A waste grab hangs from a block with two rope sheaves, and a pair of these plates, 144 mm apart, carries the load from the sheaves' 70 mm axle down to two hangers; 80 are needed a year. From the axle's centre, the hangers' shoulders meet the plate's lower edge 410 mm down; the hangers are 20 mm thick and 42 mm apart, and rise 120 mm behind it. Two M20 ties cross at 105 mm to each side and 330 mm up, and the 490 mm sheave outside turns in a drum-shaped guard of 320 mm radius that is open towards the plate. Each plate carries 52.5 kN in a wet, dusty bunker.

The load runs straight down from the axle, so a flat plate in its line is enough: 20 mm S355, laser cut. At the axle 52,500 N bears on 70 by 18 mm between the chamfers, which is 42 MPa.

The outline does two jobs. A disc of 320 mm radius closes the open side of the sheave's guard, so no separate inner wall is needed. Below it the plate narrows to a foot 220 mm wide that meets the hangers' shoulders. Welds along the 120 mm that the hangers rise behind it pass on the load.

Above, an ear rises to 365 mm. The ties sit 346 mm from the axle, just outside the guard, where their bolt heads clear it; their holes are 22 mm.

The axle's seat is bored through both plates in one pass after the block is welded, so that the axle slides through and the sheaves run true.

The model, in build123d:

```python
"""Block plate."""

from build123d import *

LEAD_IN = 1
CLEAR = {6: 6.6, 8: 9, 10: 11, 12: 13.5, 16: 17.5, 20: 22}
PLATE_T = 20
PLATE_FOOT = (110, -410)
PLATE_EAR = (145, 365)
TIE_AT = (105, 330)
AXLE_D = 70
HOOD_R = 320
PAIR = (1, -1)
CUT = Mode.SUBTRACT
UP = (Align.CENTER, Align.CENTER, Align.MIN)


def disc(d, z0, z1, mode=Mode.ADD):
    """A round step between two heights."""
    with Locations((0, 0, min(z0, z1))):
        Cylinder(d / 2, abs(z1 - z0), align=UP, mode=mode)


def holes(d, places, z0, z1):
    with Locations(*places):
        disc(d, z0, z1, CUT)


def rims(part, d, *heights):
    """The round edges of diameter d at these heights."""
    return [e for e in part.edges().filter_by(GeomType.CIRCLE) if abs(2 * e.radius - d) < 1e-4 and any(abs(e.arc_center.Z - z) < 1e-4 for z in heights)]


def outline(*corners):
    """A closed outline through corners (x, y), or (x, y, radius) where it is rounded."""
    with BuildSketch() as sketch:
        with BuildLine():
            Polyline(*[c[:2] for c in corners], close=True)
        make_face()
        for x, y, radius in (c for c in corners if len(c) == 3):
            fillet(sketch.vertices().sort_by_distance((x, y, 0))[0], radius)
    face = sketch.face()
    return face if face.normal_at().Z > 0 else -face


def both_sides(*corners):
    """The corners of an outline's right half, and their mirror images."""
    return [*corners, *[(-c[0], *c[1:]) for c in reversed(corners)]]


with BuildPart() as part:
    with BuildSketch():
        Circle(HOOD_R)
        add(outline(*both_sides((*PLATE_FOOT, 30), (2 * PLATE_FOOT[0], -HOOD_R / 2), (PLATE_EAR[0] + 30, HOOD_R / 2), (*PLATE_EAR, 40))))
    extrude(amount=PLATE_T, dir=(0, 0, 1))
    disc(AXLE_D, 0, PLATE_T, CUT)
    chamfer(rims(part, AXLE_D, 0, PLATE_T), LEAD_IN)
    holes(CLEAR[20], [(side * TIE_AT[0], TIE_AT[1]) for side in PAIR], 0, PLATE_T)

result = part.part
```
